- One washer design has to hold a gear on its shaft in two places of an AGV drive unit. Heights are from the face it presses on.
- Place 1: a pinion on a 20 mm keyed shaft; recess 32 mm wide, 3.5 mm deep.
- Place 2: a gear hub on a six-rib spline, 21 mm minor and 25 mm major diameter; recess 27 mm wide, 4.5 mm deep. A cover lies 1 mm beyond the recess. Here the washer also holds the preload of two taper bearings.
- In both, the shaft ends 0.5 mm below the face and has an M6 thread for a countersunk screw, head 13.4 mm.
- One place is greased and dusty, the other runs in oil.
- 800 a year.

Place 2 sets the size. The washer must press on the hub between the ribs, from 21 to 25 mm across, and drop into a 27 mm recess, so it is 26 mm across with a flat face of 25 mm. On the 20 mm shaft the same disc still bears on a ring 2.5 mm wide.

It is 4.5 mm thick, flush with the recess in place 2, so nothing comes nearer the cover than the hub does. The screw must be flush too. Its 90° seat opens to 13.5 mm and is 3.45 mm deep, which leaves about 1 mm of straight 6.6 mm hole below. 

Since both shafts end 0.5 mm short, the screw clamps the gear and not the shaft.

The washer is turned and parted off C45 bar, with 0.5 mm chamfers on both rims so that it drops into its recess. Nickel protects the one that sits outside the oil.

The model, in build123d:

```python
"""End washer."""

from build123d import *

LEAD = 0.5  # lead-in chamfer
CLEAR = {5: 5.5, 6: 6.6, 8: 9}
END_WASHER_D, END_WASHER_T, END_WASHER_SINK = 26, 4.5, 13.5


def section(corners):
    """Half section for a revolve about z. A corner is (diameter, z); a third number chamfers it, or rounds it if negative."""
    with BuildSketch() as sketch:
        Polygon(*[(d / 2, z) for d, z, *_ in corners], align=None)
        for d, z, *edge in corners:
            if edge:
                corner = sketch.vertices().sort_by_distance((d / 2, z, 0))[0]
                chamfer(corner, edge[0]) if edge[0] > 0 else fillet(corner, -edge[0])
    return Plane.XZ * sketch.sketch


END_WASHER_OUT = [(END_WASHER_D, 0, LEAD), (END_WASHER_D, END_WASHER_T, LEAD)]
END_WASHER_IN = [(CLEAR[6], 0), (CLEAR[6], END_WASHER_T - (END_WASHER_SINK - CLEAR[6]) / 2), (END_WASHER_SINK, END_WASHER_T)]

with BuildPart() as washer:
    revolve(section(END_WASHER_OUT + END_WASHER_IN[::-1]), Axis.Z)

result = washer.part
```
